Design the handle that plugs a drive tray in and out against 40 N of drag, with at most 15 N by hand. Datum: x centreline, y from the front body's back, z mid-height; front face y -19.5, height 27.

- Pivot: x -46.9, y -14.2, on lugs reaching z ±12.55; pin 2.8, its lower end 2.0. Opens 50°.
- Bay lip: y -15.3 to -13.3, edge x -52.3, 4 mm of room past it. The open handle must let it pass.
- Latch: hooks at z ±7, 2.4 high, tips x 26.9, y -10.4; they move 2 mm right.
- Front body (bezel): round lobe, radius 7.5, at x 12.9, y -8.2; top and bottom walls with inner faces at z ±11.5 and their front edge at y -10 behind the handle.
- Lock rotor: x -33.7, z 0.9; shank 3.4 with flats 1.8 apart, ridge 4.1 × 0.25 under its flange. Quarter turn, stopped and indexed here.
- Lamps: x -35.2, -22.3, -15.85, z -10.65.
- Air: 0.9 l/s.

Tip loads: 20 N open, 40 N locked. Make 100,000 a year.

With the tip at x 29.6 the long arm is 76.5 mm. The lip's edge slides along the rear claws, on an arm of about 9.3 where the stroke begins, so 40 N of drag takes about 4.9 N by hand.

It is a channel of 0.8 mm cold-rolled HC500LA, a steel of at least 500 MPa yield, stamped and folded in a progressive die, tumbled and painted black. The claws are cut in both flanges with a 4.2 gap for the 2 mm lip. The rear ones reach 3.3 past its edge, and at 50° they fold inside the tray's width.

The end flange has two eyes for the hooks, which overlap it by 1.35. It leans in 10°, so the hooks push out a handle that has not latched.

A cross-shaped keyhole serves the rotor. Two of its corners let the shank turn, the other two stop its flats, and the arms catch the ridge at each end.

Air enters through 28 hexagons, 402 mm² in all. The thin face is the limit when locked: in S355 it may dish round the rotor from about 30 N, which is 10 N short of the 40 N asked. The 500 MPa steel lifts the limit to about 30 × 500 / 355 = 42 N. The folds, 0.64 mm inside, are tight for a steel this strong, so the strip is ordered to bend to that radius both along and across the grain.

CAD program (FreeCAD, mm):

```python
"""Lever."""

import FreeCAD as App
import Part
from FreeCAD import Vector
from math import cos, pi, radians, sin, sqrt, tan

HALF_W = 52
HALF_H = 13.5
FRONT = -19.5
WINDOW_W, WINDOW_H, WINDOW_Z = 3.9, 1.2, -10.65
BAR_PITCH = 6.45
BARS = [-35.2 + BAR_PITCH * i for i in range(4)]
LEVER_T = 0.8  # HC500LA; in S355 the face would dish round the rotor
LEVER_R = 0.64
LEVER_BACK = -10.5
LEVER_TIP = 29.6
LEVER_BEND = LEVER_T + LEVER_R
PIVOT = (-46.9, -14.2)
FRONT_CLAW_X, FRONT_CLAW_W, REAR_CLAW_X, REAR_CLAW_W = -54.1, 2, -55.6, 2.8
THROAT_X, THROAT_R, CLAW_TIP_R, CLAW_NOSE_R = -51.6, 0.5, 0.5, 0.8
LOBE, LOBE_R, LOBE_BLEND, SEAM = (12.9, -8.2), 7.5, 3, 0.5
HEX_R = 2.35
HEXES = [(-23.6 + 9.65 * (i + row % 2 / 2), 3.6 * (row - 2)) for row in range(5) for i in range(6 - row % 2)]
WINDOWS = [BARS[i] for i in (0, 2, 3)]  # the second bar is spare
PANEL_X, PANEL_L, PANEL_W, PANEL_R, PANEL_DEPTH = -38.7, 18, 16.2, 1, 0.3
RELIEF_BACK = 1  # reliefs beside the end flange's bend
CATCH_HALF, CATCH_END, CATCH_Y, CATCH_L, CATCH_W, CATCH_R, CATCH_LEAN = 11.2, -8.7, -10.3, 6.6, 4.4, 1.5, 10
CATCH_ROOT = (LEVER_TIP - LEVER_BEND + (LEVER_R + LEVER_T / 2) * tan(radians(45 + CATCH_LEAN / 2)), FRONT + LEVER_T / 2)
catch_at = lambda y: (CATCH_ROOT[0] - (y - CATCH_ROOT[1]) * tan(radians(CATCH_LEAN)), y)
PIN_D = 2.8
PIN_TAIL_D = 2
PIN_PLAY = 0.2
SINK = 0.55
LOCK = (-33.7, 0.9)
ROTOR_D = 3.4
FLATS = 1.8
ROTOR_PLAY = 0.1
RIDGE_D = 4.1
ARM, ARM_END, BORE = (FLATS + ROTOR_PLAY) / 2, RIDGE_D / 2 + ROTOR_PLAY, ROTOR_D / 2 + ROTOR_PLAY
LAND = sqrt(BORE**2 - ARM**2)
LAND_MID = BORE**2 / (LAND + ARM)
KEYHOLE = [(s * u, s * v, *r) for s in (1, -1) for u, v, *r in (
    (ARM_END, -ARM, 0.4), (ARM_END, ARM, 0.4), (LAND, ARM), (LAND_MID, LAND_MID, BORE - 0.1), (ARM, LAND), (ARM, ARM_END, 0.4), (-ARM, ARM_END, 0.4), (-ARM, ARM))]
HOOK_Z = 7


def rounded(plane, corners, depth):
    """A prism, depth to each side of the plane, on a polygon of corners (u, v) or (u, v, radius)."""
    points = [Vector(c[0], c[1], -depth) for c in corners]
    prism = Part.Face(Part.makePolygon(points + points[:1])).extrude(Vector(0, 0, 2 * depth))
    for u, v, r in (c for c in corners if len(c) == 3):
        corner = Vector(u, v, 0)
        edge = min(prism.Edges, key=lambda e: e.CenterOfMass.distanceToPoint(corner))
        prism = prism.makeFillet(r, [edge])
    prism.Placement = plane
    return prism


def rectangle(u, v, width, height, r):
    """Corners of a rectangle centred on (u, v), all with radius r."""
    return [(u + i * width / 2, v + j * height / 2, r) for i, j in ((-1, -1), (1, -1), (1, 1), (-1, 1))]


xy = App.Placement()
yz = App.Placement(Vector(0, 0, 0), App.Rotation(Vector(0, 1, 0), Vector(0, 0, 1), Vector(1, 0, 0), "ZXY"))

channel = rounded(yz, [
    (LEVER_BACK, HALF_H), (FRONT, HALF_H, LEVER_BEND), (FRONT, -HALF_H, LEVER_BEND), (LEVER_BACK, -HALF_H),
    (LEVER_BACK, LEVER_T - HALF_H), (FRONT + LEVER_T, LEVER_T - HALF_H, LEVER_R),
    (FRONT + LEVER_T, HALF_H - LEVER_T, LEVER_R), (LEVER_BACK, HALF_H - LEVER_T)], -REAR_CLAW_X)

# Flanges: two claws for the bay's lip, and a notch round the bezel's lobe
plan = rounded(xy, [
    (FRONT_CLAW_X, FRONT - 1), (LEVER_TIP, FRONT - 1), (LEVER_TIP, LEVER_BACK, 1), (REAR_CLAW_X, LEVER_BACK, CLAW_TIP_R),
    (REAR_CLAW_X, LEVER_BACK - REAR_CLAW_W, CLAW_NOSE_R), (THROAT_X, LEVER_BACK - REAR_CLAW_W, THROAT_R),
    (THROAT_X, FRONT + FRONT_CLAW_W, THROAT_R), (FRONT_CLAW_X, FRONT + FRONT_CLAW_W, CLAW_TIP_R)], HALF_H)
lobe = Part.makeCylinder(LOBE_R + SEAM, 2 * HALF_H + 2, Vector(*LOBE, -HALF_H - 1))
plan = plan.cut(lobe)
plan = plan.makeFillet(LOBE_BLEND, [
    e for e in plan.Edges
    if abs(e.CenterOfMass.x - LOBE[0]) < LOBE_R + SEAM
    and abs(e.CenterOfMass.y - LOBE[1]) < 3
    and abs(e.CenterOfMass.z) < 1
])
lever = channel.common(plan)

front = App.Placement(Vector(0, FRONT, 0), App.Rotation(Vector(1, 0, 0), 90))
claw = HALF_H - FRONT_CLAW_W
claw_gap = rounded(front, rectangle(-HALF_W - 2, 0, 4, 2 * claw, 0.4), LEVER_T)
windows = [rounded(front, rectangle(x, WINDOW_Z, WINDOW_W, WINDOW_H, 0.2), LEVER_T) for x in WINDOWS]
hexes = [
    rounded(front, [(x + HEX_R * cos(i * pi / 3), z + HEX_R * sin(i * pi / 3)) for i in range(6)], LEVER_T)
    for x, z in HEXES
]
reliefs = []
relief_r = (HALF_H - LEVER_BEND - CATCH_HALF) / 2
relief_x = LEVER_TIP - LEVER_BEND - RELIEF_BACK + relief_r
for side in (-1, 1):
    z = side * (CATCH_HALF + HALF_H - LEVER_BEND) / 2
    low, high = Vector(relief_x, FRONT, z - relief_r), Vector(relief_x, FRONT, z + relief_r)
    end = Part.Arc(low, Vector(relief_x - relief_r, FRONT, z), high).toShape()
    sides = Part.makePolygon([
        high, Vector(LEVER_TIP + 1, FRONT, z + relief_r), Vector(LEVER_TIP + 1, FRONT, z - relief_r), low])
    reliefs.append(Part.Face(Part.Wire([end] + sides.Edges)).extrude(Vector(0, LEVER_T, 0)))
tip_gap = Part.makeBox(
    2 * LEVER_BEND, LEVER_T, 2 * CATCH_HALF + 0.5, Vector(LEVER_TIP - LEVER_BEND, FRONT, -CATCH_HALF - 0.25))
lever = lever.cut(claw_gap).cut(reliefs).cut(tip_gap).cut(hexes).cut(windows)

# End flange with the eyes for the hooks; its corners centre the lever between the bezel's walls
lean = radians(CATCH_LEAN)
miter = LEVER_T / 2 * tan(radians(45 + CATCH_LEAN / 2))
end_x, end_y = catch_at(CATCH_END)
across_x, across_y = LEVER_T / 2 * cos(lean), LEVER_T / 2 * sin(lean)
end_flange = rounded(xy, [
    (LEVER_TIP - 2, FRONT), (CATCH_ROOT[0] + miter, FRONT, LEVER_BEND),
    (end_x + across_x, end_y + across_y), (end_x - across_x, end_y - across_y),
    (CATCH_ROOT[0] - miter, FRONT + LEVER_T, LEVER_R), (LEVER_TIP - 2, FRONT + LEVER_T)], CATCH_HALF)
end_flange = end_flange.makeFillet(CATCH_R, [
    e for e in end_flange.Edges
    if e.CenterOfMass.y > CATCH_Y and abs(e.CenterOfMass.z) > CATCH_HALF - 0.01
])
catch = App.Placement(
    Vector(*catch_at(CATCH_Y), 0),
    App.Rotation(Vector(0, 0, 1), Vector(sin(lean), -cos(lean), 0), Vector(cos(lean), sin(lean), 0), "ZXY"),
)
eyes = [
    rounded(catch, rectangle(side * HOOK_Z, CATCH_L / 2, CATCH_W, CATCH_L, 0.3), LEVER_T)
    for side in (-1, 1)
]
lever = lever.fuse(end_flange).cut(eyes)

# Label panel, pressed in
panel = rounded(front, rectangle(
    PANEL_X, 0, PANEL_L + 2 * PANEL_DEPTH, PANEL_W + 2 * PANEL_DEPTH, PANEL_R + PANEL_DEPTH), PANEL_DEPTH)
panel = panel.makeChamfer(
    PANEL_DEPTH, [e for e in panel.Edges if e.CenterOfMass.y > FRONT + PANEL_DEPTH - 0.01])
lever = lever.fuse(panel.translated(Vector(0, LEVER_T, 0))).cut(panel)

lever = lever.cut(rounded(App.Placement(Vector(LOCK[0], FRONT, LOCK[1]), front.Rotation), KEYHOLE, 2))
for side, d in ((1, PIN_D + PIN_PLAY), (-1, PIN_TAIL_D + PIN_PLAY)):
    eye = Vector(*PIVOT, side * HALF_H)
    inward = Vector(0, 0, -side)
    lever = lever.cut(Part.makeCylinder(d / 2, 2, eye, inward))
    lever = lever.cut(Part.makeCone(d / 2 + SINK, 0, d / 2 + SINK, eye, inward))

result = lever.removeSplitter()
Part.show(result)
```
